The connection box on a motor's side has to be sealed to IP67 against a milled aluminium seat, and the five power leads that pass below it, three for the phases and two for the earth, must not chafe on the frame. All from the box's middle: the box is 58 mm along the shaft and 50 mm high with 3 mm walls; four metal feet, 6.4 mm wide, 15.9 mm fore and aft and 12.7 to 21.7 mm up and down, stand on the seat and hold the walls 1.2 mm off it; the lead window, 24 × 23 mm, is centred 9 mm to the rear; and a 9.5 mm wide earth terminal sits on bare metal 6 mm forward and 16 mm up, its barrel pointing rearward and 30° down. Oil mist is likely, and 3,000 are used each year.

Nitrile rubber stands oil mist, and a flat part of one thickness can be cut on a steel-rule die. At 1.5 mm it is squeezed to 1.2 mm by the metal feet, a fifth, however hard the screws are pulled.

The outline is that of the box, which leaves 3 mm of rubber under the long walls outside the feet. Four openings of 7.4 × 10 mm let the feet through to the metal.

The window's opening is 0.7 mm smaller on every side than the hole in the frame. That lip keeps the leads off the metal edge at the seat, except where the earth terminal's slot breaks it and bares about 15 mm of the edge. It does not reach the window's inner edge, 8 to 9 mm deeper, where the leads turn up and down toward the winding, so alone it does not take the place of a grommet. So each lead, 3.6 mm thick, wears a silicone-coated glass sleeve, 4 mm in the bore with a 0.5 mm wall. It is slipped on before the motor is wired and runs from inside the box through the window to the lead's first tie on the winding, which grips its end so that it cannot slide away from the edge. At 5 mm outside, the sleeve fits the 6.5 mm between winding and frame, and three side by side take 15 mm of the opening's 22.6 mm. The sleeves are cut from bought tubing and are fitted with the leads; the model below is the gasket. A slot 10.1 mm wide follows the earth terminal at 30° and runs into the window, so the terminal lies on bare aluminium and not on rubber.

The part in CadQuery (millimetres):

```python
"""Box gasket. Its lip also keeps the power leads off the window's outer edge, except at the earth terminal's slot; there and at the inner edge, the leads' glass sleeves guard them"""

import cadquery as cq

WINDOW_AT, WINDOW_L, WINDOW_W, WINDOW_ROUND = -156, 24, 23, 4.5  # for the power leads
GASKET_T = 1.5
POWER_AT = -147
BOX_L = 58
BOX_W = 50
BOX_WALL = 3
BOX_ROUND = 3
BOX_FOOT = (7.4, 10)
FOOT_PLAY = 0.3
POWER = dict(flange=41.3, holes=31.75, thread=34.9, tail=32.2, pin=3.6)  # MS3102E22-22P, 1 3/8-18 UNEF; the tail is the largest rear barrel of shell size 22
LUG_W = 9.5
LUG_REACH = 14
EARTH_POINT, LUG_ANGLE = (6, 16), 30  # from the middle of the box
GROMMET_LIP = 0.7

feet = (
    cq.Workplane("XY")
    .rarray(POWER["holes"], BOX_W - 2 * BOX_WALL - BOX_FOOT[1], 2, 2)
    .box(*BOX_FOOT, GASKET_T, centered=(True, True, False))
    .edges("|Z")
    .fillet(FOOT_PLAY)
)

window = (
    cq.Workplane("XY")
    .center(WINDOW_AT - POWER_AT, 0)
    .box(WINDOW_L - 2 * GROMMET_LIP, WINDOW_W - 2 * GROMMET_LIP, GASKET_T, centered=(True, True, False))
    .edges("|Z")
    .fillet(WINDOW_ROUND)
)

lug_width = LUG_W + 2 * FOOT_PLAY
lug_slot = (
    cq.Workplane("XY")
    .center(*EARTH_POINT)
    .transformed(rotate=(0, 0, LUG_ANGLE))
    .center(-LUG_REACH / 2, 0)
    .slot2D(LUG_REACH + lug_width, lug_width)
    .extrude(GASKET_T)
)

gasket = (
    cq.Workplane("XY")
    .box(BOX_L, BOX_W, GASKET_T, centered=(True, True, False))
    .edges("|Z")
    .fillet(BOX_ROUND)
    .cut(feet)
    .cut(window)
    .cut(lug_slot)
)

result = gasket
```
